The fan wheel of a small battery vacuum cleaner should give 500 Pa at the floor, at 12,000 rpm and with 2.5 mN m from its motor; it runs in filtered air and, seen from the inlet, turns anticlockwise. Distances count from the motor's mounting face toward the inlet: the 2 mm knurled shaft ends at 10 mm, two motor screws on an 8.5 mm radius have 5.6 mm heads that reach up to 3.9 mm, and the scroll's far wall is at 13.5 mm. The scroll's side wall comes as near as 28 mm to the axis, and air enters through an eye of about 25 mm. A flat ring of 54 mm outside diameter, 1.1 mm thick, is welded over the wheel with its inner face at 11.5 mm, and has three 1.2 mm locating holes on a radius of 20.1 mm. One wheel goes into each of 100,000 machines a year.

Pressure comes from tip speed. At 54 mm and 12,000 rpm the tips run at 34 m/s, for an ideal 1.2 × 34² = 1,390 Pa; the 500 Pa needs 36 % of it after all losses, which a test must show.

Nine curved blades, swept back to spare the motor, stand on a 1.2 mm disc. They are 1.5 mm thick at the disc and free on the inlet side, so disc and blades draw from a plain mould and the welded ring closes them. Three 1.1 mm studs on the blades centre that ring. On flat blade tops, 1.3 mm wide, ultrasonic welding would have no small edge to melt first, and the joint would be weak and uneven. So each blade has a ridge along its middle, 0.3 mm high and 0.6 mm wide at its foot, that melts against the ring. At the studs the ridge has a gap of 2 mm, which keeps it clear of the ring's holes. Before welding the ring rests on the ridges, and the studs already reach 0.8 mm into it.

ABS welds well and is strong enough: spinning stresses it by about 1 MPa. The gate is at the hub, so that the plastic spreads evenly and the wheel runs true.

The disc starts at 5 mm, 1.1 mm clear of the screw heads. The hub's 1.97 mm bore is blind and ends at 10 mm, so pressing the wheel home on the shaft sets its height without a gauge.

The model, in FreeCAD:

```python
"""Impeller. The motor's mounting face lies at z = 38.5, and the inlet is toward +z."""

import math
import FreeCAD as App
import Part
from FreeCAD import Vector

RIB = 1.2
DRAFT = 1
LEAST = 0.6
PIN_D = 2
FAN_D, FAN_EYE, FAN_BLADES, FAN_BACK, FAN_FRONT = 54, 28, 9, 43.5, 50
BLADE_MIDDLE, STUD_D, SHROUD_T = (20.1, -20), 1.1, 1.1
RIDGE, RIDGE_GAP = 0.3, 2  # height of the ridges that melt in welding, half their width at the foot; their gap at the studs
SCROLL_Z, SCROLL_T, MOTOR_SINK = 41, 1.5, 1  # the motor's seat is sunk, so that its screws clear the impeller
FAN_SHAFT = 10


def polar(r, angle, about=(0, 0)):
    return about[0] + r * math.cos(math.radians(angle)), about[1] + r * math.sin(math.radians(angle))


def turned(point, angle):
    return polar(point[1], angle + 90, polar(point[0], angle))


def slope(angle):
    return math.tan(math.radians(angle))


FAN_MOTOR_Z = SCROLL_Z - SCROLL_T - MOTOR_SINK
ORIGIN = [(0, 0)]
Z_AXIS = Vector(0, 0, 1)


def poly(points):
    """A face through points."""
    return Part.Face(Part.makePolygon(points + points[:1]))


def around(shape, angles):
    return [shape.rotated(Vector(0, 0, 0), Z_AXIS, a) for a in angles]


def posts(points, d, z0, z1, draft=LEAST):
    """Round bosses, d across at z0, narrowing toward z1."""
    high, way = abs(z1 - z0), Vector(0, 0, math.copysign(1, z1 - z0))
    if draft:
        return [Part.makeCone(d / 2, d / 2 - high * slope(draft), high, Vector(x, y, z0), way) for x, y in points]
    return [Part.makeCylinder(d / 2, high, Vector(x, y, z0), way) for x, y in points]


def bore(d, mouth, floor, lead=0.3):
    """A hole with a lead-in chamfer at its mouth."""
    r, way = d / 2, math.copysign(1, floor - mouth)
    profile = [(0, mouth), (r + lead, mouth), (r, mouth + way * lead), (r, floor), (0, floor)]
    return poly([Vector(x, 0, z) for x, z in profile]).revolve(Vector(0, 0, 0), Z_AXIS, 360)


def shroud_studs():
    return [turned(polar(*BLADE_MIDDLE), a) for a in (0, 120, 240)]


r, eye = FAN_D / 2 - 0.9, FAN_EYE / 2 - 0.5
inner, outer = polar(eye, 0), polar(r, -42)
middle = Part.Arc(Vector(*inner, 0), Vector(*polar(*BLADE_MIDDLE), 0), Vector(*outer, 0)).toShape().Curve  # swept back
centre, bend = (middle.Center.x, middle.Center.y), middle.Radius
# the blade's ends, as angles about the centre of its arc
first = math.degrees(math.atan2(outer[1] - centre[1], outer[0] - centre[0]))
last = math.degrees(math.atan2(inner[1] - centre[1], inner[0] - centre[0]))


def blade_outline(half, z):
    """The blade's outline at a height, with round ends; half is half its thickness."""
    mean = (first + last) / 2
    a, b = polar(bend + half, first, centre), polar(bend + half, last, centre)
    c, d = polar(bend - half, last, centre), polar(bend - half, first, centre)
    arcs = [
        (a, polar(bend + half, mean, centre), b),
        (b, polar(half, last + 90, inner), c),
        (c, polar(bend - half, mean, centre), d),
        (d, polar(half, first - 90, outer), a),
    ]
    return Part.Wire([Part.Arc(*[Vector(x, y, z) for x, y in arc]).toShape() for arc in arcs])


def weld_ridge():
    """A ridge on a blade's top, along its arc; its foot sinks 0.1 into the blade."""
    foot = RIDGE + 0.1
    profile = [(bend - foot, FAN_FRONT - 0.1), (bend + foot, FAN_FRONT - 0.1), (bend, FAN_FRONT + RIDGE)]
    section = poly([Vector(*polar(x, first, centre), z) for x, z in profile])
    return section.revolve(Vector(*centre, 0), Z_AXIS, last - first)


angles = [360 * k / FAN_BLADES for k in range(FAN_BLADES)]
blade_z = FAN_BACK + 1
blade = Part.makeLoft([
    blade_outline(0.75, blade_z),
    blade_outline(0.75 - (FAN_FRONT - blade_z) * slope(DRAFT), FAN_FRONT),
], True, True)

ridges = Part.makeCompound(around(weld_ridge(), angles))
for gap in posts(shroud_studs(), RIDGE_GAP, FAN_FRONT - 1, FAN_FRONT + 1, 0):
    ridges = ridges.cut(gap)

disc = posts(ORIGIN, FAN_D, FAN_BACK, FAN_BACK + RIB, 0)[0]
parts = posts(ORIGIN, 6, FAN_BACK, FAN_MOTOR_Z + FAN_SHAFT + RIB, 2)
parts += posts(ORIGIN, 6, FAN_BACK, FAN_BACK - 1.5, 0)
parts += around(blade, angles)
parts += ridges.Solids  # melt against the shroud
parts += posts(shroud_studs(), STUD_D, FAN_FRONT - 0.1, FAN_FRONT + SHROUD_T)  # centre the shroud for welding
impeller = disc.multiFuse(parts).removeSplitter()
impeller = impeller.cut(bore(PIN_D - 0.03, FAN_BACK - 1.5, FAN_MOTOR_Z + FAN_SHAFT))

result = impeller
Part.show(result)
```
